Two switch boards on a router's moving slide need shelter from chips. Datum: x from the slide's tool end towards the motor, y forward from its lead screw, z up from the pads that the boards lie on.

- Boards: x = 0 to 16 and 43 to 59, y = −11.5 to 28.5, parts 7.4 mm high.
- Levers stick out past x = 0 (y = 10 to 25) and past x = 59 (y = −8 to 7) and must stay free.
- Fixing pads with M3 threads at (29.5, −3) and (29.5, 23).
- Forward of the boards the slide's top is at z = −5, and ends at x = 39.
- Two flat leads, 1.1 x 3.3 mm, leave towards the motor. At the end of travel they must clear a wall from x = 61 to 72, with a striker on it up to y = 7. The wall's top is at z = −1.5 as far as y = 7, and slopes down forward from there at 45°.
- Beyond x = 36 a fixed bracket comes to y = −11.5.
- 100 a year.

The levers need open ends, so this is a lid on two posts with walls only where they fit. The lid is 1.6 mm thick and its underside is at 9.8 mm, 2.4 mm above the switches. PETG prints it on its top face, with posts and walls rising from it.

The back edge lies at y = −16.5 near the tool end, which gives that board's lead room to turn. It steps in to y = −10 by x = 31.5, so it misses the fixed bracket by 1.5 mm.

At the motor end a snout carries on to x = 72, the wall's far face, so the leads leave beyond the wall. It starts at y = 9.5, clear of the striker and the lever. A window 7.4 mm wide at its front corner lets both leads out. From the posts to the snout's end, between y = 9.5 and the leads' lane at y = 29, the lid is doubled to 3.2 mm.

The front wall hangs to 0.3 mm above the slide's lower top and keeps chips out there. Beyond x = 39 the cover stays open below.

CAD program (FreeCAD, mm):

```python
"""Switch cover. Its posts stand on z = 0. The two switch leads run along its front wall and leave by the window in the snout."""

import FreeCAD as App
import Part
from FreeCAD import Vector

M3_CLEAR = 3.4
M3_SINK = 6.8
SLIDE_L = 59
SLIDE_H = 89
SLIDE_STEP_Y = 15.5
CLAMP_H = 84
PAD_H = 2.5
COVER_H, COVER_T, COVER_L = 11.4, 1.6, 72
COVER_BACK, COVER_STEP_Y, COVER_SNOUT_Y, COVER_FRONT = -16.5, -10, 9.5, 38
COVER_STEP_X, COVER_SKIRT, COVER_WINDOW = 25, 6.5, 7.4
COVER_CREASE_Z, COVER_CREASE = (2, 4), 0.6
POST_D, POSTS = 9, [(29.5, -3), (29.5, 23)]
PAD_Z = SLIDE_H / 2 + PAD_H


def block(xs, ys, zs):
    """A box between two values on each axis."""
    return Part.makeBox(abs(xs[1] - xs[0]), abs(ys[1] - ys[0]), abs(zs[1] - zs[0]),
                        Vector(min(xs), min(ys), min(zs)))


def outline(*corners):
    """A polygon through the corners, whichever way round they run."""
    points = [Vector(*c) for c in corners]
    return Part.Face(Part.makePolygon(points + points[:1]))


def bore(shape, x, y, z, d, depth, mouth=0):
    """A flat-bottomed hole down from a place; mouth is the diameter of its 90 degree countersink."""
    shape = shape.cut(Part.makeCylinder(d / 2, depth, Vector(x, y, z - depth)))
    if mouth:
        sink = (mouth - d) / 2
        shape = shape.cut(Part.makeCone(d / 2, mouth / 2, sink, Vector(x, y, z - sink)))
    return shape


under, wall_y = COVER_H - COVER_T, COVER_FRONT - COVER_T
hem, end = CLAMP_H / 2 + 0.3 - PAD_Z, (COVER_L - COVER_T, COVER_L)

plate = outline(
    (0, COVER_BACK, under), (COVER_STEP_X, COVER_BACK, under),
    (COVER_STEP_X + COVER_STEP_Y - COVER_BACK, COVER_STEP_Y, under), (SLIDE_L, COVER_STEP_Y, under),
    (SLIDE_L, COVER_SNOUT_Y - 2, under), (SLIDE_L + 2, COVER_SNOUT_Y, under),
    (COVER_L, COVER_SNOUT_Y, under), (COVER_L, COVER_FRONT, under), (0, COVER_FRONT, under),
).extrude(Vector(0, 0, COVER_T))
cover = plate.multiFuse([
    block((POSTS[1][0], COVER_L), (COVER_SNOUT_Y, wall_y - COVER_WINDOW), (under - COVER_T, under)),
    block((0, COVER_L), (wall_y, COVER_FRONT), (hem, under)),
    block((SLIDE_L + 2, COVER_L), (COVER_SNOUT_Y, COVER_SNOUT_Y + COVER_T), (0, under)),
    block(end, (COVER_SNOUT_Y, SLIDE_STEP_Y), (0, under)),
    block(end, (SLIDE_STEP_Y, COVER_FRONT), (-COVER_SKIRT, under)),
]).removeSplitter()
cover = cover.cut(block(end, (wall_y - COVER_WINDOW, wall_y), (hem, under)))

# crease across the snout
crease_y = wall_y - COVER_WINDOW
crease = outline(
    (COVER_L, crease_y, COVER_CREASE_Z[1]), (COVER_L - COVER_CREASE, crease_y, COVER_CREASE_Z[0]),
    (COVER_L - COVER_CREASE, crease_y, -COVER_SKIRT), (COVER_L, crease_y, -COVER_SKIRT),
).extrude(Vector(0, COVER_SNOUT_Y - crease_y, 0))
cover = cover.cut(crease)

cover = cover.multiFuse([Part.makeCylinder(POST_D / 2, COVER_H, Vector(x, y, 0)) for x, y in POSTS]).removeSplitter()
for x, y in POSTS:
    cover = bore(cover, x, y, COVER_H, M3_CLEAR, COVER_H, M3_SINK)

result = cover.removeSplitter()
Part.show(result)
```
